This piece carries the elbow motor's torque into its reducer and gives the grease seal a surface to run on. All distances are from the motor's face.

The motor shaft is 19 mm, has a 25 mm shoulder at 4 mm, ends at 35 mm, and has a 6 mm key and an M6 thread in its end. A washer of 30 mm diameter under that screw bears on your piece. The reducer's input shaft has an internal spline, module 1.5 with 24 teeth and a 20° flank, which begins at 25 mm. A lip seal 45 × 62 × 8 sits between 4 and 12 mm. The motor goes in last, so the teeth must pass through the seal without touching its lip.

Torque is 2.4 N m, 7.2 at peak, at up to 4,200 rpm, in grease. We need 300 a year.

The lip runs at π × 0.045 × 4,200 / 60 = 9.9 m/s, so its track must be hard and ground. That leads to 16MnCr5: turned, broached, hobbed and case-hardened, with bore and track ground afterwards.

The teeth measure 39 mm over their tips, so they pass the 45 mm lip with 3 mm a side. A cone 4 mm long at the end of the track then opens the lip.

The teeth stand from 30 to 40 mm, inside the spline. Behind them a 31 mm neck lies below the tooth roots and lets the hob run out. The wall over the keyway's corner is thinnest there, at 2.8 mm, which is ample for 7.2 N m.

The piece ends 5 mm beyond the shaft, so the end screw clamps it and not the shaft. The washer stays inside the 32 mm root circle.

The part in FreeCAD (millimetres):

```python
"""Small pinion."""

import math
import FreeCAD as App
import Part
from FreeCAD import Vector

LEAD_IN = 0.5  # chamfer at the corners and mouths of a turned piece
KEYWAY = 6, 2.8  # DIN 6885: width, depth in the hub
TRACK_CONE = (2, 4)  # rise, length; it opens the lip, which the teeth pass with 3 mm a side
BACKLASH = 0.06


def spin(profile):
    """Revolves a profile of (radius, height) about the z axis."""
    points = [Vector(r, 0, z) for r, z in profile]
    face = Part.Face(Part.makePolygon(points + points[:1]))
    return face.revolve(Vector(0, 0, 0), Vector(0, 0, 1), 360)


def flank(module, teeth, backlash):
    """Radius and half angle of a 20 degree involute tooth at its root, base, pitch and tip circles."""
    pitch = module * teeth / 2
    base = pitch * math.cos(math.radians(20))

    def roll(r):
        a = math.acos(min(base / r, 1))
        return math.tan(a) - a

    return [(r, (math.pi * module / 2 - backlash) / (2 * pitch) + roll(pitch) - roll(r)) for r in (pitch - 1.25 * module, base, pitch, pitch + module)]


def toothed(tooth, teeth, z):
    """The outline of a gear at the height z, with a tooth on +x."""
    edges, step = [], 2 * math.pi / teeth
    for k in range(teeth):
        turns = [(r, -a) for r, a in tooth] + tooth[::-1] + [(tooth[0][0], step - tooth[0][1])]
        p = [Vector(r * math.cos(k * step + a), r * math.sin(k * step + a), z) for r, a in turns]
        edges += [
            Part.makeLine(p[0], p[1]),
            Part.Arc(p[1], p[2], p[3]).toShape(),
            Part.makeLine(p[3], p[4]),
            Part.Arc(p[4], p[5], p[6]).toShape(),
            Part.makeLine(p[6], p[7]),
            Part.makeLine(p[7], p[8]),
        ]
    return Part.Face(Part.Wire(edges))


module, teeth = 1.5, 24
start, hub, neck, end = 4, 16, 30, 40  # from the motor's face: start, end of the hub, start of the teeth, end
track = 45 / 2  # the seal runs on the hub
bore = 19 / 2  # the motor's shaft
neck_radius = math.floor(module * (teeth - 3)) / 2  # the hob runs out over the neck

# Hub and neck
body = spin([
    (0, start),
    (track - LEAD_IN, start),
    (track, start + LEAD_IN),
    (track, hub - TRACK_CONE[1]),
    (track - TRACK_CONE[0], hub),
    (neck_radius, hub),
    (neck_radius, neck),
    (0, neck),
])

# Teeth, with a lead-in at both ends of their tips
gear = toothed(flank(module, teeth, BACKLASH), teeth, neck).extrude(Vector(0, 0, end - neck))
tip, half = module * (teeth + 2) / 2 - LEAD_IN, (end - neck) / 2
bevel = spin([(0, neck), (tip, neck), (tip + half, neck + half), (tip, end), (0, end)])
bevel.rotate(Vector(0, 0, 0), Vector(0, 0, 1), 180 / teeth)  # its seam falls between two teeth
gear = body.fuse(gear.common(bevel)).removeSplitter()

# Bore and keyway
gear = gear.cut(spin([
    (0, start),
    (bore + LEAD_IN, start),
    (bore, start + LEAD_IN),
    (bore, end - LEAD_IN),
    (bore + LEAD_IN, end),
    (0, end),
]))
width, depth = KEYWAY
gear = gear.cut(Part.makeBox(bore + depth, width, end - start, Vector(0, -width / 2, start)))

result = gear
Part.show(result)
```
